A suction pool cleaner has a tapered tube that needs a wall down its middle, to part it into two passages, and the lower end of that wall must carry the round tip of a rocking valve wedge (radius 4 mm, swinging 8 degrees each way). Measured from the wedge's pivot up the tube, two facing grooves, 1.7 mm deep, run from 9 to 349 mm; the span over them narrows from 47.6 to 41.1 mm and their height from 10.7 to 4.2 mm. Below 9 mm the grooves are 3 mm higher, which leaves a step. The wall goes in from the wedge's end, stands in chlorinated water and sees 0.3 bar from either side. We need 30,000 a year.

The wall must slide in from one end, stop at a known place and bear 0.3 bar. I mould it in PP as a strip 3.5 mm thick. Over a span of about 45 mm the pressure gives 7.6 N mm per mm of length, or 3.7 MPa, which is low for PP.

Its edges are thicker than the strip and taper with the grooves, with 0.15 mm of play on each face and 0.3 mm at each side. They slide freely until they are nearly home. Shoulders then meet the grooves' steps, only 9 mm from the pivot. Shrinkage over the long strip therefore doesn't move the socket, and the upper end stops 3 mm short of the grooves' end.

The socket has a radius of 4.3 mm, which leaves the tip 0.3 mm. A tapered block behind it blends into the strip. The mould parts on the strip's middle plane, and one slide forms the socket.

The part in build123d (millimetres):

```python
"""Divider. A strip whose edges slide in the grooves until its shoulders meet their steps; its lower end is the hammer's socket. Drawn about the hammer's pivot."""

import math
from build123d import *

DRAFT = 1
WALL = 3
PLAY = 0.25
TUBE_END = 538
TUBE_HALF_WIDTH, WIDTH_TAPER = 22.5, 0.55
SIDE_WALL = 3.8
GROOVE_END, GROOVE_W, GROOVE_DEPTH, GROOVE_STEP_X, GROOVE_STEP = 524, 4.2, 1.7, 184, 1.5
HAMMER_X = 175
HAMMER_TIP_R = 4
HAMMER_W = 58.2
SOCKET_R = HAMMER_TIP_R + 0.3
DIVIDER_T, DIVIDER_EDGE, DIVIDER_PLAY, DIVIDER_SIDE_PLAY, SOCKET_LIP, SOCKET_L = 3.5, 2.4, 0.15, 0.3, 1.5, 12


def tan(angle):
    return math.tan(math.radians(angle))


def half_width(x):
    return TUBE_HALF_WIDTH + (TUBE_END - x) * tan(WIDTH_TAPER)


def groove_size(x, step=0):
    """Half the span over the divider's two grooves, and half their height."""
    return half_width(x) - SIDE_WALL + GROOVE_DEPTH, GROOVE_W / 2 + step + (GROOVE_END - x) * tan(WIDTH_TAPER)


def divider_size(x, step=0):
    w, h = groove_size(x, step)
    return w - DIVIDER_SIDE_PLAY, h - DIVIDER_PLAY


def both_sides(half):
    """An outline that is symmetric about its second axis, from one half of it."""
    return [*half, *[(-a, b) for a, b in reversed(half) if a]]


with BuildPart() as divider:
    for start, stop, step in (HAMMER_X + SOCKET_LIP, GROOVE_STEP_X, GROOVE_STEP), (GROOVE_STEP_X, GROOVE_END - WALL, 0):
        for x in start, stop:
            w, h = divider_size(x, step)
            inside, lean, t = w - DIVIDER_EDGE, h * tan(DRAFT), DIVIDER_T / 2
            with BuildSketch(Plane.YZ.offset(x - HAMMER_X)):
                Polygon(*both_sides([(inside - lean, -t), (inside, -h), (w - lean, -h), (w, 0), (w - lean, h), (inside, h), (inside - lean, t)]), align=None)
        loft(ruled=True)
    with BuildSketch(Plane.XZ):
        h = SOCKET_R + PLAY
        Polygon((SOCKET_LIP, -h), (SOCKET_R, -h), (SOCKET_L, -1), (SOCKET_L, 1), (SOCKET_R, h), (SOCKET_LIP, h), align=None)
    extrude(amount=divider_size(GROOVE_STEP_X)[0] - DIVIDER_EDGE / 2, both=True)
    Cylinder(SOCKET_R, 2 * HAMMER_W, rotation=(90, 0, 0), mode=Mode.SUBTRACT)

result = divider.part
```
